On a 10 kg robot arm, this part leads from the elbow joint's turning flange into the forearm. The flange's face is the datum.

- The flange is 107 mm in diameter and centres on an 81.9 mm spigot, 3 mm high. Eight M4 screws on a 99 mm circle reach 6 mm past the face, and a 4 mm dowel clocks it.
- The neighbouring elbow housing is 115 mm in diameter and should run on smoothly. It stops 0.5 mm short of the datum, so that the joint can turn. A 2 mm notch in its rim marks the joint's zero and needs a partner in this part's rim, on the forearm's side.
- The forearm tube is 86 mm outside and 78 mm inside. Its axis is square to the joint's, 65 mm above the datum, and its end is 70 mm out from the joint's axis. Eight M4 screws pass through it 9 mm from its end, under a thin band that measures 87.8 mm outside.
- Cables and two air hoses run through.
- Peak moment: 200 N m.
- Operators touch it, so nothing may catch a sleeve.
- 100 a year.

Nothing to catch a sleeve, and two diameters to join round a corner: that asks for a smooth hollow quarter turn, tapering from 115 to 88 mm. Sand casting in A356 gives it directly, with the passage made by a core. The flange's seat, the tube's spigot and the screw and dowel holes are machined afterwards, as sand can't hold their fits. Milling it would need long surface cuts inside and out.

The wall is 5 mm, thinning to about 4.5 mm on the inside of the turn. At the joint the metal is left about 13 mm deep, because the M4 threads go in 9.5 mm. An 82 mm bore centres the flange, and an 8 mm deep hole takes the dowel.

The other end is a 77.8 mm spigot, 18 mm long, bonded into the tube. At 200 N m the bond shears with 200,000 / (π × 38.9² × 18) = 2.3 N/mm², low for an epoxy. The radial screws hold the tube while the bond cures and back it up later. A 64 mm bore leaves 6.9 mm of wall for their threads and plenty of room for cables.

The part in CadQuery (millimetres):

```python
"""Elbow bend."""

import math
import cadquery as cq

LEAN = 14.7
DROP = 15.6
WRIST_SIDE = 159
FORE_D = 86
FORE_WALL = 4
FORE_SPIGOT = 18
TUBE_SCREWS = 8
MARK_D = 2
MARK_L = 4
BEND_REACH = 70
CAST_R = 3
PILOT_L = 3

SHOULDER_CENTRE, SHOULDER_REACH = 90, 90
ELBOW_OD, ELBOW_CENTRE = 115, 70
ELBOW_PCD, ELBOW_M, ELBOW_N = 99, 4, 8
ELBOW_PILOT, ELBOW_FLANGE, ELBOW_COUPLING_L = 82, 6, 12
WRIST_OD, WRIST_CENTRE, WRIST_REACH = 88, 56, 58

UPPER_SIDE = SHOULDER_REACH + SHOULDER_CENTRE  # from the arm's first, upright axis to the upper arm's
FORE_SIDE = WRIST_SIDE - WRIST_REACH - WRIST_CENTRE  # from the same axis to the forearm's
BEND_RISE = UPPER_SIDE - ELBOW_CENTRE - FORE_SIDE
FORE_BORE = FORE_D - 2 * FORE_WALL
SPIGOT_PLAY = 0.2
SPIGOT_WALL = 7


def bend_body(wall=0.0):
    """The quarter turn from the elbow's diameter to the forearm's."""
    wires = []
    for k in range(11):
        turn, ease = math.radians(9 * k), (1 - math.cos(math.pi * k / 10)) / 2
        centre = (BEND_REACH * (1 - math.cos(turn)), 0, BEND_RISE * math.sin(turn))
        plane = cq.Plane(centre, (math.cos(turn), 0, -math.sin(turn)), (math.sin(turn), 0, math.cos(turn)))
        radius = (ELBOW_OD + (WRIST_OD - ELBOW_OD) * ease) / 2 - wall
        wires.append(cq.Workplane(plane).circle(radius).val())
    return cq.Workplane(obj=cq.Solid.makeLoft(wires))


def bend_room():
    """Hollow of the bend, necked at both ends"""
    limits = (
        cq.Workplane("XY")
        .box(BEND_REACH - 6 + ELBOW_OD, 2 * ELBOW_OD, 2 * ELBOW_OD - 13, centered=False)
        .translate((-ELBOW_OD, -ELBOW_OD, 13))
    )
    elbow_neck = cq.Workplane("XY").circle(ELBOW_PILOT / 2 - 2.5).extrude(15)
    fore_neck = (
        cq.Workplane("YZ", origin=(BEND_REACH - 8, 0, BEND_RISE))
        .circle(FORE_BORE / 2 - SPIGOT_WALL)
        .extrude(FORE_SPIGOT + 8)
    )
    return (
        bend_body(5)
        .intersect(limits)
        .faces("%PLANE").edges().fillet(CAST_R - 1)
        .union(elbow_neck)
        .union(fore_neck)
    )


spigot_r = (FORE_BORE - SPIGOT_PLAY) / 2
spigot = (
    cq.Workplane("XZ", origin=(BEND_REACH, 0, BEND_RISE))
    .polyline([(0, 0), (0, spigot_r), (FORE_SPIGOT - 1, spigot_r), (FORE_SPIGOT, spigot_r - 1), (FORE_SPIGOT, 0)])
    .close()
    .revolve(360, (0, 0), (1, 0))
)

# Pilot bore, threads and dowel hole that take a joint's output flange
pilot_r = ELBOW_PILOT / 2
pilot = (
    cq.Workplane("XZ")
    .polyline([(0, 0), (pilot_r + 0.5, 0), (pilot_r, 0.5), (pilot_r, PILOT_L + 2), (0, PILOT_L + 2)])
    .close()
    .revolve(360, (0, 0), (0, 1))
)
threads = (
    cq.Workplane("XY")
    .polarArray(ELBOW_PCD / 2, LEAN - DROP, 360, ELBOW_N)
    .circle(ELBOW_M / 2)
    .extrude(ELBOW_COUPLING_L - ELBOW_FLANGE + ELBOW_M - 0.5)
)
dowel = (
    cq.Workplane("XY")
    .polarArray(ELBOW_PCD / 2, LEAN - DROP - 180 / ELBOW_N, 360, 1)
    .circle(ELBOW_M / 2)
    .extrude(2 * ELBOW_M)
)

# Notch in the rim of the end face
mark = cq.Workplane("XY").center(ELBOW_OD / 2, 0).circle(MARK_D / 2).extrude(MARK_L)

screw = cq.Solid.makeCylinder(2, SPIGOT_WALL + 1, cq.Vector(0, 0, 0), cq.Vector(-1, 0, 0))
tube_screws = (
    cq.Workplane("YZ", origin=(BEND_REACH + FORE_SPIGOT / 2, 0, BEND_RISE))
    .polarArray(FORE_BORE / 2, 180 / TUBE_SCREWS, 360, TUBE_SCREWS)
    .eachpoint(screw, True)
)

result = (
    bend_body()
    .union(spigot)
    .cut(bend_room())
    .cut(pilot)
    .cut(threads)
    .cut(dowel)
    .cut(mark)
    .cut(tube_screws)
)
```
